Under the hub of a hexacopter hangs a battery tray, and four of these posts carry it. The tray's top face must lie 108 mm below the hub's underside.

Take the tray's top face as datum. An M3 screw comes up through the tray and reaches 6 mm above it. From the hub, a fixed M3 stud points down and reaches 8 mm below the hub's underside, on the same axis. The post must come off the stud from below, by hand or pliers.

Tray, battery and instruments count as 2 kg, and a rough landing may throw them at 3 g in any direction. That is 15 N a post, sideways at worst, with both ends held square. The tray is thin laminate, so don't let the post dig into it. Grass, rain and mud are normal. We need 4,000 a year.

Sideways load decides the section. With both ends held, 15 N bends the post by 15 x 54 = 810 N mm. A 5 mm rod with an M3 thread inside has a modulus of about 10.7 mm³ there, so the stress is 76 MPa. 6061-T6 yields near 275 MPa and weighs a third of steel.

The tray end flares to 7 mm for the first 1.5 mm, then tapers back to 5 mm at 3.5 mm height. This spreads the screw's clamping on the laminate. Turning the whole post from 7 mm bar would cut away half the metal, so the foot is headed from thinner stock, and the ends are then drilled and tapped.

Both ends have the same hole: thread 9 mm deep, drilled to 11. That takes the 8 mm stud without bottoming, and the 6 mm screw too. The ends have 0.2 mm chamfers. Black anodising keeps off the weather.

The model, in build123d:

```python
"""Tray standoff."""

from build123d import *

DRILL_POINT = 0.3  # height of a 118 degree point, by diameter
STANDOFF_D, STANDOFF_LENGTH, STANDOFF_CHAMFER = 5, 108, 0.2
FOOT_D, FOOT_RIM, FOOT_HEIGHT = 7, 1.5, 3.5  # the standoff flares where it meets the tray
THREAD_D, THREAD_PITCH = 3, 0.5
TAP_DRILL = THREAD_D - THREAD_PITCH
TAP_DEPTH, TAP_DRILL_DEPTH = 9, 11


def standoff_profile():
    """Radius and height of the standoff's outside, from the foot up."""
    body, foot = STANDOFF_D / 2, FOOT_D / 2
    return [
        (0, 0), (foot - STANDOFF_CHAMFER, 0), (foot, STANDOFF_CHAMFER), (foot, FOOT_RIM), (body, FOOT_HEIGHT),
        (body, STANDOFF_LENGTH - STANDOFF_CHAMFER), (body - STANDOFF_CHAMFER, STANDOFF_LENGTH), (0, STANDOFF_LENGTH),
    ]


with BuildPart() as standoff:
    with BuildSketch(Plane.XZ):
        Polygon(*standoff_profile(), align=None)
    revolve(axis=Axis.Z)
    with BuildSketch(Plane.XZ):
        Polygon((0, 0), (THREAD_D / 2, 0), (THREAD_D / 2, TAP_DEPTH), (TAP_DRILL / 2, TAP_DEPTH), (TAP_DRILL / 2, TAP_DRILL_DEPTH), (0, TAP_DRILL_DEPTH + TAP_DRILL * DRILL_POINT), align=None)
    hole = revolve(axis=Axis.Z, mode=Mode.SUBTRACT)
    mirror(hole, about=Plane.XY.offset(STANDOFF_LENGTH / 2), mode=Mode.SUBTRACT)

result = standoff.part
```
